- Tyre for a four-wheel-drive toy crawler that also has to soften knocks.
- Datum: the wheel's axis and middle plane.
- The axle runs 41.5 mm above the floor.
- Rim: bed 50 mm across, flanges 26.6 mm apart. A ridge 0.8 mm high leaves a groove 2.7 mm wide inside each flange.
- Steering parts stand 15.9 mm inboard of the middle plane.
- Loads: 3.1 N standing, 3.6 N of pull, and 0.5 J when the wheel meets a table leg, to be taken in about 10 mm.
- Floors, dry paths, short grass, 30° ramps.
- Fitted by hand, without glue.
- 20,000 a year.

Ten millimetres of give rules out a solid tyre. This one is hollow, with a 2.3 mm wall, 83 mm across and 31.5 mm wide. Natural rubber grips, and stretches enough to be stripped off the core it is moulded round, since the tyre is open toward the rim.

Each bead is 2.6 mm wide and fits the rim's groove. Its bore is 48 mm on a 50 mm bed, so a 4 % stretch holds it without glue.

The tread has 28 rows of blocks, 1.2 mm high over the body. Large lugs on the shoulders bite in grass and on edges, and small blocks fill the middle for hard floors. The crown is rounded, so the middle runs first on a smooth floor. Grip on the ramp and the give in a knock are to be tested.

The model, in build123d:

```python
"""Tyre."""

from functools import cache
from build123d import *

TYRE_R, TYRE_W, TYRE_WALL, TREAD_H, TREAD_ROWS = 41.5, 31.5, 2.3, 1.2, 28
RIM_R = 25
BEAD_R = 24
RIM_HALF = 13.3
Y = (0, 1, 0)
Z = (0, 0, 1)
SIDES = (-1, 1)
CUT, KEEP = Mode.SUBTRACT, Mode.INTERSECT


def prism(points, on, start, end, mode=Mode.ADD):
    """An outline on a plane, extruded from start to end along its normal."""
    with BuildSketch(on.offset(start)) as outline:
        Polygon(*points, align=None)
    extrude(outline.sketch, amount=end - start, dir=on.z_dir, mode=mode)


def turned(profile, at=(0, 0, 0), along=Z, mode=Mode.ADD):
    """A closed profile of (radius, height), revolved about an axis."""
    with BuildPart() as solid:
        with BuildSketch(Plane.XZ):
            Polygon(*profile, align=None)
        revolve(axis=Axis.Z)
    add(Plane(at, x_dir=Y if abs(Vector(along).normalized().X) > 0.9 else None, z_dir=along).location * solid.part, mode=mode)


def tyre_section(under):
    """The tyre's section, so far under the tops of its lugs."""
    sunk = max(under - TREAD_H, 0)
    side = [(TYRE_R - 1 - under * 0.96, 7 - under * 0.3), (37.2 - under * 0.75, 13.3 - under * 0.66), (32.5 - under * 0.1, TYRE_W / 2 - 0.1 - min(under, 0.8) - sunk), (RIM_R + 2, RIM_HALF - sunk)]
    with BuildSketch(Plane.XZ) as section:
        with BuildLine():
            Spline(*((r, -z) for r, z in side[::-1]), (TYRE_R - under, 0), *side)
            Polyline(side[-1], (BEAD_R, side[-1][1]), (BEAD_R, -side[-1][1]), (side[-1][0], -side[-1][1]))
        make_face()
    return section.sketch


@cache
def tyre_body(under):
    with BuildPart() as body:
        revolve(tyre_section(under), Axis.Z)
    return body.part


LUG_TOPS = [(TYRE_R, 1.5), (41.1, 4.5), (39.9, 9), (37.4, 13.2), (34.6, 15.2), (31.5, TYRE_W / 2), (30.2, 15.5), (29.4, 13)]
TREAD = [(0, [(-2.2, 4.8), (0.2, 5.6), (2.8, 9.5), (3.2, 17), (-2.4, 17), (-2.2, 10)]),
         (1, [(-1.4, 4.8), (1.2, 6.4), (2.2, 11), (2.6, 17), (-2.6, 17), (-1.4, 11)]),
         (0, [(-2.2, -0.3), (0.4, -0.3), (2.8, 3.6), (-3, 3.6)]),
         (1, [(-0.8, 0.3), (0.4, 0.3), (3, 2.2), (0.6, 4.1), (-2.4, 4.1)])]

step = 360 / TREAD_ROWS
tread = []
for row, outline in TREAD:
    for side in SIDES:
        with BuildPart() as lug:
            prism([(-side * u, -side * v) for u, v in outline], Plane.YZ, -TYRE_R - 1, -28)
            turned([*((r, -z) for r, z in LUG_TOPS[::-1]), *LUG_TOPS], mode=KEEP)
            add(tyre_body(TREAD_H + 0.5), mode=CUT)
        tread += [lug.part.solid().rotate(Axis.Z, (k + row + side / 4 - 0.25) * step) for k in range(0, TREAD_ROWS, 2)]
with BuildPart() as tyre:
    add(tyre_body(TREAD_H))
    add(tyre_body(TREAD_H + TYRE_WALL), mode=CUT)
    for s in SIDES:
        turned([(BEAD_R, s * (RIM_HALF - 2.6)), (RIM_R + 1.2, s * (RIM_HALF - 2.6)), (RIM_R + 2, s * (RIM_HALF - 1)), (BEAD_R, s * (RIM_HALF - 1))])
    add(tread)

result = tyre.part
```
